Design the part that turns the upper body of a small robot arm and leads its cables down through the middle. The datum is the underside of the body's 9.5 mm floor, on the turning axis. The floor has a 20.3 hole with flats 10.3 apart, and M3 threads at (±10, 9) and (0, -13.5), y to the back. A 2GT belt, 2 mm pitch and 6 wide, runs 12.5 below the datum from a 20-tooth pulley, and the ratio is 3.2. Torque peaks at 0.86 N m. Between 0.5 and 7 below, the part passes a fixed roof through a 33.4 hole. Six flat leads with plugs of up to 9.8 x 4.5 enter through a 12.5 x 8 opening centred 9 behind the axis and must leave below the belt, on the axis. A switch in the roof reads a 2 x 2 magnet strip on top of the pulley, 17.3 from the axis, over 105 degrees, which start straight behind the axis and run anticlockwise seen from above. 50 a year.

A ratio of 3.2 from 20 teeth means 64. Teeth of 2 mm pitch are too fine for a coarse filament nozzle, so this is sintered PA12, with pulley, neck and post in one piece and no joint to slip.

The top is a 20 mm round with flats 10 apart. Three long M3 screws from below clamp the neck to the floor, and this carries the torque; their heads are sunk 2 mm into the pulley's underside. At 300 N each and a friction of 0.2 they hold 3 x 300 x 0.2 x 0.0135 = 2.4 N m, against 0.86. The flats have 0.3 play in the floor's hole, about a degree each way, so they catch the torque only if the screws come loose. The neck is 32 across, 0.7 clear of the roof's hole all round. The toothed track is 7 wide for the 6 mm belt, between 41 mm discs that keep it on.

Behind the rear flat a 12.5 x 8 duct slants inward to a 14 mm bore, wide enough for a plug on its lead. Below the pulley the bore continues in a tube with 3 mm walls, which keeps the leads off the belt. A groove in the pulley's top takes the magnet strip.

The model, in CadQuery:

```python
"""Post. Three screws clamp it to the floor of the arm's upper body and so carry the torque; its flats catch it if they come loose.
z = 0 is the table, and the brief's datum, the floor's underside, lies at z = 63.5."""

import math
import cadquery as cq

PITCH, PITCH_LINE = 2, 0.254
BELT_TOOTH_R = 0.56
TOOTH_DEPTH, FLANK_R, FLANK_OFF, TIP_ROUND, GROOVE_PLAY = 0.75, 1, 0.4, 0.15, 0.05  # the 2GT form
BIG_TEETH = 64
TRACK, RIM, DISC_D = 7, 1, 41
M3_CLEAR = 3.4
COVER_H = 8
BASE_H = 55
ROOF_Z = COVER_H + BASE_H
BASE_BELT_Z = 51
POST_D, POST_Z, POST_L, POST_FLATS = 20, 18, 65, 10
POST_BORE, DUCT, DUCT_R = 14, (12.5, 8), 3  # cable way: the leads pass with their plugs on
DUCT_Y = (POST_FLATS + DUCT[1]) / 2
NECK_D = 32
POST_SINK = (6.2, 2)
POST_SCREWS = [(-10, 9), (10, 9), (0, -13.5)]
PULLEY_FOOT = 1.5
BASE_PULLEY_Z, BASE_PULLEY_TOP = BASE_BELT_Z - TRACK / 2 - PULLEY_FOOT, BASE_BELT_Z + TRACK / 2 + RIM
FLOOR_Z = ROOF_Z + 0.5
FLAG_ARC = 105
FLAG_W = 2
FLAG_R = 17.3
FLAG_PLAY = 0.1
WAIST_HALL_ANGLE = 90


def polar(r, angle, start=(0, 0)):
    return start[0] + r * math.cos(math.radians(angle)), start[1] + r * math.sin(math.radians(angle))


def tip_r(teeth):
    return teeth * PITCH / math.tau - PITCH_LINE


def level(z):
    return cq.Workplane("XY", origin=(0, 0, z))


def toothed(teeth, z, height):
    """A 2GT pulley's toothed part: each groove has a round bottom, flanks that open toward its mouth, and rounded lips."""
    tip, crown, flank = tip_r(teeth), BELT_TOOTH_R + GROOVE_PLAY, FLANK_R + GROOVE_PLAY
    centre = tip - TOOTH_DEPTH + BELT_TOOTH_R
    x, y = polar(crown, math.degrees(math.atan2(FLANK_OFF, centre - tip)), (centre, 0))
    mouth = flank - FLANK_OFF
    groove = (
        cq.Workplane("XY")
        .moveTo(tip, -mouth)
        .radiusArc((x, -y), flank)
        .threePointArc((centre - crown, 0), (x, y))
        .radiusArc((tip, mouth), flank)
        .lineTo(tip + 1, mouth)
        .lineTo(tip + 1, -mouth)
        .close()
        .extrude(height)
        .val()
    )
    grooves = level(z).polarArray(0, 0, 360, teeth).eachpoint(lambda spot: groove.moved(spot))
    wheel = level(z).circle(tip).extrude(height).cut(grooves)
    return (
        wheel.edges("|Z")
        .filter(lambda e: math.hypot(e.Center().x, e.Center().y) > tip - GROOVE_PLAY)
        .fillet(TIP_ROUND)
    )


def sector(inner, outer, start, end, z):
    """Part of a ring, between two angles."""
    middle = (start + end) / 2
    return (
        level(z)
        .moveTo(*polar(inner, start))
        .threePointArc(polar(inner, middle), polar(inner, end))
        .lineTo(*polar(outer, end))
        .threePointArc(polar(outer, middle), polar(outer, start))
        .close()
    )


def flag_groove(radius, start, z):
    return sector(radius - FLAG_W / 2 - FLAG_PLAY, radius + FLAG_W / 2 + FLAG_PLAY, start - 0.5, start + FLAG_ARC + 0.5, z)


def turned(*points):
    """A half section (radius, z), revolved about Z."""
    return cq.Workplane("XZ").polyline(points).close().revolve(360, (0, 0, 0), (0, 1, 0))


def duct(z):
    """The leads' way, behind the post's back flat."""
    section = cq.Sketch().rect(*DUCT).vertices().fillet(DUCT_R).reset().faces().val()
    return section.moved(cq.Location(cq.Vector(0, DUCT_Y, z)))


r, bore, top = POST_D / 2, POST_BORE / 2, POST_Z + POST_L
teeth = BASE_PULLEY_Z + PULLEY_FOOT
post = turned((0, POST_Z), (r - 0.5, POST_Z), (r, POST_Z + 0.5), (r, top - 0.5), (r - 0.5, top), (0, top))
post = post.cut(level(FLOOR_Z).rarray(1, POST_D + POST_FLATS, 1, 2).rect(2 * POST_D, POST_D).extrude(POST_L))

# pulley, and the neck that passes the roof
post = (
    post.union(level(BASE_PULLEY_Z).circle(DISC_D / 2).extrude(PULLEY_FOOT))
    .union(level(BASE_PULLEY_Z).circle(NECK_D / 2).extrude(FLOOR_Z - BASE_PULLEY_Z))
    .union(toothed(BIG_TEETH, teeth, TRACK))
    .union(level(BASE_PULLEY_TOP - RIM).circle(DISC_D / 2).extrude(RIM))
)
screws = level(BASE_PULLEY_Z).pushPoints(POST_SCREWS)
post = (
    post.cut(screws.circle(M3_CLEAR / 2).extrude(FLOOR_Z - BASE_PULLEY_Z))
    .cut(level(BASE_PULLEY_Z).pushPoints(POST_SCREWS).circle(POST_SINK[0] / 2).extrude(POST_SINK[1]))
    .cut(flag_groove(FLAG_R, WAIST_HALL_ANGLE, BASE_PULLEY_TOP).extrude(-FLAG_W))
)

# cable way: a duct slants from behind the flat into the bore
post = post.cut(
    turned((0, POST_Z), (bore + 1, POST_Z), (bore, POST_Z + 1), (bore, BASE_BELT_Z), (0, BASE_BELT_Z + bore))
)
slant = cq.Vector(0, -DUCT_Y, teeth - FLOOR_Z)
post = post.cut(cq.Workplane(obj=cq.Solid.extrudeLinear(duct(FLOOR_Z), slant)))

result = post
```
